Design the current-carrying half of a double-ended contact: it grips a fixed busbar above and a moving switch blade below. Two face each other on a common mid-plane; heights count from the middle of the riveted root.

- Root: outside a 4 mm spacer, 14 high, 3 mm rivets 24 apart.
- Busbar: 3 thick, its edge comes down to +36.4.
- Blade: 3 thick, its tip comes up to -37.3 (neutral -33.3), tapered over the last 2.5.
- Current: 62.5 A per leaf, continuous, at up to about 100 °C.
- A separate steel spring behind each finger supplies lasting grip.
- Room: within 6 of the mid-plane, 40 along the bar, from -51 to +55.
- Both mates slide in and out, greased.
- 32,000 a year.

One strip from busbar to blade avoids a joint in the live path. Chromium copper, CuCr1Zr, conducts well and keeps its strength when warm, which plain copper does not. It is 1.2 thick, blanked and formed, with silver on root, clip and contact faces.

The busbar end has two fingers 14 wide, so each finds its own seat: 33.6 mm² and 1.9 A/mm². The blade end is one finger 18 wide: 21.6 mm² and 2.9 A/mm².

Both ends touch 44.3 from the middle, where the tip's bend begins, so the busbar reaches 7.9 past the contact line and the blade tip at least 7.0. Beyond that the tips flare as lead-ins. Unplugged, the upper fingers of a facing pair stand 1 mm apart. The busbar spreads each by 1 mm over a free length of 37.3, about 160 MPa in bending, which this copper bears.

The model, in build123d:

```python
"""Line leaf."""

from build123d import *

LEAF_T = 1.2
JAW_W, JAW_Y, CLIP_W = 14, 12, 18  # widths of the fingers, and the jaws' place either side of the leaf's middle
BAR_T = 4
ROOT = 14
CONTACT_HOLE = 3.2
JAW = [(1.1, 45), (3.2, 48.7)]
CLIP = [(2.1, -45), (4.3, -48.7)]


def across(y):
    """Upright plane at y, with x and z as its axes; its normal points to the front."""
    return Plane.XZ.offset(-y)


def pair(x, y=0):
    return Locations((-x, y), (x, y))


def bent(points, t, radius):
    """Section of a bent strip from its middle line and inside radius."""
    with BuildSketch() as section:
        with BuildLine():
            FilletPolyline(*points, radius=radius + t / 2)
        trace(line_width=t)
    return section.sketch


shapes = [(JAW, JAW_W, -JAW_Y), (JAW, JAW_W, JAW_Y), (CLIP, CLIP_W, 0)]
t = LEAF_T
radius = 2
root_x = BAR_T / 2
rivet_y = JAW_Y

x = root_x + t / 2
with BuildPart() as leaf:
    with Locations((x, 0)):
        Box(t, 2 * max(y + width / 2 for _, width, y in shapes), ROOT)
    for line, width, y in shapes:
        with BuildSketch(across(y)):
            add(bent([(x, 0), (x, (ROOT / 2 + 2) * (1 if line[0][1] > 0 else -1)), *line], t, radius))
        extrude(amount=width / 2, both=True)
    fillet(leaf.edges().filter_by(lambda e: abs(e.length - t) < 1e-4), 1)
    with Locations(Plane.YZ), pair(rivet_y):
        Hole(CONTACT_HOLE / 2)

result = leaf.part
```
